A corkscrew's screw swings on a short cross pin in the handle's head. The whole pull of the cork goes through it: 450 N, and 600 N without lasting set.

Take the middle of the head as datum. The screw's shank is 4 mm thick, with a 2.9 mm bore, in a slot 4.1 mm wide. The head's walls are 1.5 mm thick, with outer faces 3.55 mm from the datum; their holes may be shaped to suit the pin. When the tool is shut, a fork passes over the place with its inner faces 4.05 mm from the datum, and it must not touch. The pin must never come out, and the shank must keep turning freely. It gets wet. Volume is 300,000 pins a year.

There is only 0.5 mm between wall and fork, so a raised head is out. I use a rivet with a 90° countersunk head at both ends. It is cold-headed from drawn 304 stainless wire and set at assembly.

The shank is 2.8 mm in the 2.9 mm bore. In double shear 600 N gives 600 / (2 × 6.16) = 49 MPa. Bending decides: half the load acts over 1.8 mm between shank and wall, so 300 × 1.8 / 2.16 = 250 MPa, against the wire's yield of about 450 MPa.

Each head widens to 4.4 mm over 0.8 mm of depth, so it locks into the wall and leaves part of the 1.5 mm as a plain bore to carry the load. A land 0.2 mm thick finishes the head, so that it has no feather edge. The land stands proud of the wall and leaves 0.3 mm to the fork. The rivet is 7.5 mm long over all.

CAD program (CadQuery, mm):

```python
"""Worm rivet."""

import cadquery as cq

RIVET_D = 2.8
SINK_D, SINK_LAND = 4.4, 0.2  # the worm rivet is countersunk to clear the fork
HANDLE_T = 1.5
SLOT_W = 4.1
HEAD_W = SLOT_W + 2 * HANDLE_T

sink_z = HEAD_W / 2  # wide end of the countersink
neck_z = sink_z - (SINK_D - RIVET_D) / 2
end_z = sink_z + SINK_LAND

result = (
    cq.Workplane("XZ")
    .polyline(
        [
            (0, -end_z),
            (SINK_D / 2, -end_z),
            (SINK_D / 2, -sink_z),
            (RIVET_D / 2, -neck_z),
            (RIVET_D / 2, neck_z),
            (SINK_D / 2, sink_z),
            (SINK_D / 2, end_z),
            (0, end_z),
        ]
    )
    .close()
    .revolve(360, (0, 0, 0), (0, 1, 0))
)
```
